- Keeps rain and dirt away from two small motors that stand under a plastic hood on a damper.
- Datum: the axis of the damper's barrel, in the plane of the deck on which the hood stands.
- The deck's edge and the hood's outside share one outline. It has a back edge at y = 40 and sides at x = ±27. Slanted corners run from (±27, 29.7) to (±13.4, 40). From (±27, −2) straight flanks run to an arc of 18.7 mm radius round the axis, which they meet at (±11.9, −14.4). Corners are rounded by 3.5 mm.
- Hood rim: 1.2 mm thick. It comes to rest 1 mm above the deck, held by one screw.
- The barrel, 33 mm in diameter, stands inside the arc.
- The hood comes off at overhaul. −10 to 60 °C outside, with some oil. The deck is part of the damper's body, whose oil may reach 80 °C.
- 1,500 a year.

One screw holds the hood, so the seal must close under a light push. Closed-cell foam does that and lets no water through. It is 1.5 mm thick and is squeezed to the 1 mm gap, by a third.

The strip is 1.5 mm wide. That covers the 1.2 mm rim with a little to spare and leaves 0.7 mm to the barrel at the front, where only 2.2 mm is free. It follows the deck's outline as one closed loop, so there is no joint to leak.

A strip this narrow is too fine for a steel-rule die, so it is laser-cut from sheet. The sheet has an adhesive back. Foam and adhesive must both stand oil and the deck's 80 °C, as nitrile foam does. Neither may be of silicone, whose vapour would foul the brushes of the motors under the hood. The loop is limp and would not stay on the edge by itself, and once it is stuck to the deck it stays there when the hood is lifted.

CAD program (CadQuery, mm):

```python
"""Hood gasket."""

import math
import cadquery as cq

DECK_R = 18.7
DECK_FRONT_Y = -2
BLOCK_W, BLOCK_REAR_Y, BLOCK_FACET, BLOCK_FILLET = 54, 40, 40, 3.5
VALVE_ANGLE = 37
HOOD_GASKET_W = 1.5
HOOD_GASKET_T = 1.5


def sin(angle):
    return math.sin(math.radians(angle))


def cos(angle):
    return math.cos(math.radians(angle))


DECK_FLANK = math.degrees(math.atan2(DECK_FRONT_Y, BLOCK_W / 2) - math.acos(DECK_R / math.hypot(BLOCK_W / 2, DECK_FRONT_Y)))


def block_corners(wall=0.0):
    """The deck's two corners on the +x side, at either end of its slanted edge, moved in by wall."""
    x, y, facet = BLOCK_W / 2 - wall, BLOCK_REAR_Y - wall, BLOCK_FACET - wall
    return [(x, (facet - x * sin(VALVE_ANGLE)) / cos(VALVE_ANGLE)), ((facet - y * cos(VALVE_ANGLE)) / sin(VALVE_ANGLE), y)]


def deck_plate(wall=0.0):
    """A plate with the outline of the deck, moved in by wall."""
    r, x = DECK_R - wall, BLOCK_W / 2 - wall
    half = [(r * cos(DECK_FLANK), r * sin(DECK_FLANK)), (x, (r - x * cos(DECK_FLANK)) / sin(DECK_FLANK)), *block_corners(wall)]
    return (
        cq.Workplane("XY")
        .moveTo(*half[0])
        .polyline([*half[1:], *[(-x, y) for x, y in half[::-1]]], includeCurrent=True)
        .threePointArc((0, -r), half[0])
        .close()
        .extrude(HOOD_GASKET_T)
        .edges("|Z and (not <Y)")
        .fillet(BLOCK_FILLET - wall)
    )


result = deck_plate().cut(deck_plate(HOOD_GASKET_W))
```
